In a small sewer crawler, one driven axle passes its torque to the next through an intermediate gear. This is that gear.

- Meshes on both sides with gears of module 1, 35 teeth, 20 degree pressure angle and 4.5 mm face. Their centres lie 31.5 mm to either side of this gear's centre, on one line.
- Turns on a fixed, hardened 10 mm pin, held at both ends.
- Space along the pin: 5.5 mm between two walls. Radial room: 15.7 mm from the centre.
- Worst load, with one wheel jammed: 331 N at each mesh, which adds to 662 N on the pin. Either direction.
- About 44 rpm, packed in grease, inside a sealed hull.
- 600 a year.

A centre distance of 31.5 mm against 35 teeth leaves 28 teeth. I match the 4.5 mm face, which keeps 1 mm of the space free. With 331 N the root stress is about 331/(4.5 × 1 × 0.35) = 210 MPa, and it reverses at every turn because both flanks work. That calls for 42CrMo4, turned, hobbed and hardened.

Hardened steel should not run directly on a hardened pin at 44 rpm with only grease. I bore the gear to 14 mm for a bronze bush of 10 × 14 × 5, which sees 662/(10 × 5) = 13 MPa. The rim between bore and tooth root is still 5.75 mm thick, so no web or hub is needed and the gear is a plain disc. A 0.4 mm lead-in on one side starts the bush. The teeth are thinned by 0.1 mm for backlash.

The part in CadQuery (millimetres):

```python
"""Idler."""

import math
import cadquery as cq

LEAD = 0.4  # lead-in chamfers
MODULE = 1
IDLER_TEETH = 28
BACKLASH = 0.1
IDLER_BORE = 14
GEAR_FROM = 22
GEAR_TO = 26.5


def polar(r, angle, centre=(0, 0)):
    return centre[0] + r * math.cos(math.radians(angle)), centre[1] + r * math.sin(math.radians(angle))


def flank(module, teeth, radius, backlash):
    """Half the angle of an involute tooth at a radius, in degrees; 20 degrees pressure angle."""
    pitch, involute = module * teeth / 2, lambda a: math.tan(a) - a
    base = pitch * math.cos(math.radians(20))
    return math.degrees((math.pi * module / 2 - backlash) / (2 * pitch) + involute(math.radians(20)) - involute(math.acos(min(1, base / radius))))


def spur(module, teeth, z, backlash=BACKLASH):
    """The outline of a spur gear at height z, a tooth on +x."""
    pitch = module * teeth / 2
    root, tip, step = pitch - 1.25 * module, pitch + module, 360 / teeth
    radii = [root + (tip - root) * k / 4 for k in range(5)]
    sketch = cq.Workplane("XY", origin=(0, 0, z)).moveTo(*polar(root, -flank(module, teeth, root, backlash)))
    for k in range(teeth):
        rising, falling = ([polar(r, k * step + s * flank(module, teeth, r, backlash)) for r in radii] for s in (-1, 1))
        sketch = (
            sketch.spline(rising[1:], includeCurrent=True)
            .threePointArc(polar(tip, k * step), falling[-1])
            .spline(falling[-2::-1], includeCurrent=True)
            .threePointArc(
                polar(root, (k + 0.5) * step),
                polar(root, (k + 1) * step - flank(module, teeth, root, backlash)),
            )
        )
    return sketch.close()


gear = (
    spur(MODULE, IDLER_TEETH, 0)
    .extrude(GEAR_TO - GEAR_FROM)
    .faces(">Z")
    .workplane(origin=(0, 0, 0))
    .cskHole(IDLER_BORE, IDLER_BORE + 2 * LEAD, 90)
)

result = gear
```
